This part carries a small servo motor on its gearbox and holds the front shaft bearing. Measure from the mounting face, rearward positive.

Ahead of it is the gearbox: a recess for a 30 h7 pilot, 2.5 mm high, and M4 threads on a 46 mm circle at 135° and 315°. Behind it, at 5.5 mm, is the housing: 40 mm square, with the corners at 135° and 315° cut back to (-12.5, 12.5) and (12.5, -12.5) so that the M4 screws go in from behind, 35 mm bore, M2.5 threads at (10, 17.5) and (-10, -17.5), and a 2 mm dowel standing out 2.5 mm at (-17.5, -11).

The bearing, 19 x 6 mm, lies from 3.5 to 9.5 mm. A retainer with an M27 x 0.75 thread, from -2.4 to 2.4 mm, presses on its front; a 20 x 1.5 O-ring goes behind that thread. The windings start at 11.5 mm, with pegs at 16.2 to 17.3 mm radius that reach forward to 9.5.

The bearing takes 96 N across and 50 N along the shaft. IP54. We need 10,000 a year.

Ten thousand a year pays for a die, so I cast it in A380 and turn only the working faces: mounting face, pilot, thread, bearing seat, spigot and joint.

The 19 mm seat ends at a 16.4 mm shoulder, which takes the shaft's push. It sits in a 23.5 mm hub that stops at 11 mm, half a millimetre short of the windings. The spigot is 34.97 mm across and 3.2 mm long, so it clears the pegs by 0.8 mm, and has a groove for a 1 mm O-ring.

Solid metal between hub and spigot would be a thick lump in the casting. A well takes it out and leaves a 2.2 mm web behind the retainer's thread. Six ribs, 1.6 mm wide, bridge the well and stiffen the hub against the 96 N.

The M2.5 heads sink into two notches 3.5 mm deep, open to the sides, so nothing stands above the mounting face.

CAD program (build123d, mm):

```python
"""Front flange."""

import functools
import math
from build123d import *

FRAME = 40
HALF = FRAME / 2
CORNER_R = 3.5  # the two corners without M4 holes
FLANGE_T = 5.5
DRAFT_OUT = 1.25
DRAFT_POCKET = 3
CAST_R = 0.5
STOCK = 0.4  # left on castings for machining
LEAD = 0.3  # lead-in chamfers
M25_CLEAR = 2.8
BODY_SCREWS = [(10, 17.5), (-10, -17.5)]
NOTCH_W, NOTCH_DEPTH = 5.4, 3.5
DOWEL_D = 2
DOWEL_PLAY = 0.1
DOWEL_ROOM = 0.6
DOWEL_AT = (-17.5, -11)
DOWEL_OUT = 2.5
PILOT_D, PILOT_H = 29.99, 2.5
MOUNT_PCD, MOUNT_HOLE, MOUNT_ANGLE, EAR_R = 46, 4.3, 135, 2
FRONT_BEARING, FRONT_BEARING_Z = (8, 19, 6, 11.5), 3.5  # 698, locked
FRONT_BEARING_END = FRONT_BEARING_Z + FRONT_BEARING[2]
SPIGOT_L, SPIGOT_PLAY = 3.2, 0.03
GROOVE_W = 1.3
GROOVE_DEPTH = 0.8
GROOVE_FROM = 0.8
FRONT_BORE = 35
RETAINER_D, RETAINER_PITCH, RETAINER_L, RETAINER_SINK = 27, 0.75, 4.8, 0.1
RETAINER_Z = -PILOT_H + RETAINER_SINK
THREAD_FLOOR, THREAD_RELIEF = 3, 1.3
RETAINER_RING_ROOM = (23.6, 1.2)
FLANGE_HUB_D, FLANGE_HUB_END, FLANGE_SHOULDER_D = 23.5, 11, 16.4
FLANGE_WELL_D, FLANGE_WELL_Z, FLANGE_RIBS, RIB_T = 31.2, 5.2, 6, 1.6


def polar(radius, angle):
    return radius * math.cos(math.radians(angle)), radius * math.sin(math.radians(angle))


def slope(length, angle):
    return length * math.tan(math.radians(angle))


def outline(corners, plane=Plane.XY):
    """A sketch through corners (x, y) or (x, y, radius)."""
    with BuildSketch() as sketch:
        Polygon(*[corner[:2] for corner in corners], align=None)
        for x, y, radius in (corner for corner in corners if len(corner) == 3):
            fillet(sketch.vertices().sort_by_distance((x, y, 0))[0], radius)
    face = sketch.sketch.face()
    return plane * (face if face.normal_at().Z > 0 else -face)


def section(corners):
    """Half a section, as (radius, z), to revolve about z."""
    return outline(corners, Plane.XZ)


def half_turn(corners):
    """Completes an outline that repeats after half a turn."""
    return corners + [(-x, -y, *radius) for x, y, *radius in corners]


def drafted(corners, foot, height, angle):
    """A prism on z = foot whose sides lean in by the angle."""
    base = Plane.XY.offset(foot)
    with BuildPart() as prism:
        extrude(outline(corners, base), height)
        draft(prism.faces().filter_by(Plane.XY, reverse=True), base, math.copysign(angle, height))
    return prism.part


def inside_corners(part):
    """The sharp hollow edges, which a die or mould wants rounded."""
    faces = {}
    for face in part.faces():
        for edge in face.edges():
            faces.setdefault(edge, []).append(face)

    def sharp(edge):
        normals = [face.normal_at(edge @ 0.5) for face in faces.get(edge, [])]
        return len(normals) == 2 and normals[0].dot(normals[1]) < 0.8

    return part.edges().filter_by(lambda edge: sharp(edge) and edge.is_interior)


def blind_hole(diameter, depth):
    """It runs toward -z and ends in the drill's point."""
    with BuildPart() as hole:
        revolve(section([(0, 0), (diameter / 2, 0), (diameter / 2, -depth), (0, -depth - slope(diameter / 2, 31))]), Axis.Z)
    return hole.part


def screw_notches(z):
    """The two pockets for the body screws' heads, open to the sides."""
    with BuildSketch(Plane.XY.offset(z)) as notches:
        for x, y in BODY_SCREWS:
            with Locations((x, y + math.copysign(NOTCH_W / 2, y))):
                SlotOverall(2 * NOTCH_W, NOTCH_W, rotation=90)
    return notches.sketch


FLANGE_OUTLINE = half_turn([(HALF, HALF, CORNER_R), (-HALF, HALF, EAR_R)])
MOUNT_HOLES = [polar(MOUNT_PCD / 2, MOUNT_ANGLE + turn) for turn in (0, 180)]
DOWEL_MATE = (DOWEL_D + DOWEL_PLAY, DOWEL_OUT + DOWEL_ROOM)


def spigot_cut(bore, face, way, end=SPIGOT_L, groove_from=GROOVE_FROM):
    """The room that the lathe clears round a spigot for that bore: joint face, O-ring groove and lead-in."""
    r, groove = (bore - SPIGOT_PLAY) / 2, bore / 2 - GROOVE_DEPTH
    steps = [(FRAME, 0), (r, 0), (r, groove_from), (groove, groove_from), (groove, groove_from + GROOVE_W), (r, groove_from + GROOVE_W),
             (r, end - LEAD), (r - LEAD, end), (FRAME, end)]
    return [(radius, face + way * along) for radius, along in steps]


RING_FLOOR = RETAINER_Z + RETAINER_L + RETAINER_RING_ROOM[1]
FLANGE_FACE_CUT = [(PILOT_D / 2 - LEAD, -PILOT_H), (PILOT_D / 2, -PILOT_H + LEAD), (PILOT_D / 2, 0), (FRAME, 0), (FRAME, -PILOT_H)]
FLANGE_BORE = [(RETAINER_D / 2, -PILOT_H), (RETAINER_D / 2, THREAD_FLOOR - THREAD_RELIEF), (RETAINER_D / 2 + 0.1, THREAD_FLOOR - THREAD_RELIEF),
               (RETAINER_D / 2 + 0.1, THREAD_FLOOR), (RETAINER_RING_ROOM[0] / 2, THREAD_FLOOR), (RETAINER_RING_ROOM[0] / 2, RING_FLOOR),
               (FRONT_BEARING[1] / 2 + LEAD, RING_FLOOR), (FRONT_BEARING[1] / 2, RING_FLOOR + LEAD),
               (FRONT_BEARING[1] / 2, FRONT_BEARING_END), (FLANGE_SHOULDER_D / 2, FRONT_BEARING_END), (FLANGE_SHOULDER_D / 2, FLANGE_HUB_END)]
FLANGE_PARTING = FLANGE_T + STOCK


@functools.cache
def flange_casting():
    spigot_end, hub, well = FLANGE_T + SPIGOT_L, FLANGE_HUB_D / 2, FLANGE_WELL_D / 2
    thread, seat, shoulder = (RETAINER_D - 1.1 * RETAINER_PITCH) / 2 - STOCK, FRONT_BEARING[1] / 2 - STOCK, FLANGE_SHOULDER_D / 2 - STOCK
    with BuildPart() as casting:
        add(drafted(FLANGE_OUTLINE, FLANGE_PARTING, -FLANGE_T - 2 * STOCK, DRAFT_OUT))
        revolve(section([(0, -PILOT_H), (PILOT_D / 2 + STOCK - 0.1, -PILOT_H), (PILOT_D / 2 + STOCK, -STOCK), (0, -STOCK)]), Axis.Z)
        revolve(section([(0, FLANGE_PARTING), (FRONT_BORE / 2 + STOCK, FLANGE_PARTING), (FRONT_BORE / 2 + STOCK - 0.1, spigot_end), (0, spigot_end)]), Axis.Z)
        revolve(section([(hub, spigot_end), (hub + 0.25, FLANGE_WELL_Z, 0.8), (well - 0.25, FLANGE_WELL_Z, 0.8), (well, spigot_end)]), Axis.Z, mode=Mode.SUBTRACT)
        revolve(section([(0, spigot_end), (hub, spigot_end), (hub - 0.15, FLANGE_HUB_END), (0, FLANGE_HUB_END)]), Axis.Z)
        with BuildSketch(Plane.XY.offset(FLANGE_WELL_Z - 0.2)):
            with PolarLocations((hub + well) / 2, FLANGE_RIBS):
                Rectangle(well - hub + 1, RIB_T)
        extrude(amount=SPIGOT_L, taper=DRAFT_POCKET)
        revolve(section([(0, -PILOT_H), (thread + 0.15, -PILOT_H), (thread - 0.15, THREAD_FLOOR - STOCK), (seat + 0.15, THREAD_FLOOR - STOCK),
                         (seat - 0.2, FRONT_BEARING_END - STOCK), (shoulder, FRONT_BEARING_END - STOCK), (shoulder + 0.15, FLANGE_HUB_END), (0, FLANGE_HUB_END)]),
                Axis.Z, mode=Mode.SUBTRACT)
        fillet(inside_corners(casting.part), CAST_R)
        extrude(screw_notches(-STOCK), NOTCH_DEPTH + STOCK, taper=DRAFT_POCKET, mode=Mode.SUBTRACT)
    return casting.part


dowel_hole = blind_hole(*DOWEL_MATE)
with BuildPart() as flange:
    add(flange_casting())
    for cut in (FLANGE_FACE_CUT, spigot_cut(FRONT_BORE, FLANGE_T, 1), [(0, -PILOT_H), *FLANGE_BORE, (0, FLANGE_HUB_END)]):
        revolve(section(cut), Axis.Z, mode=Mode.SUBTRACT)
    with Locations(*MOUNT_HOLES):
        Hole(MOUNT_HOLE / 2)
    with Locations(*BODY_SCREWS):
        Hole(M25_CLEAR / 2)
    with Locations((*DOWEL_AT, FLANGE_T)):
        add(dowel_hole, mode=Mode.SUBTRACT)

result = flange.part
```
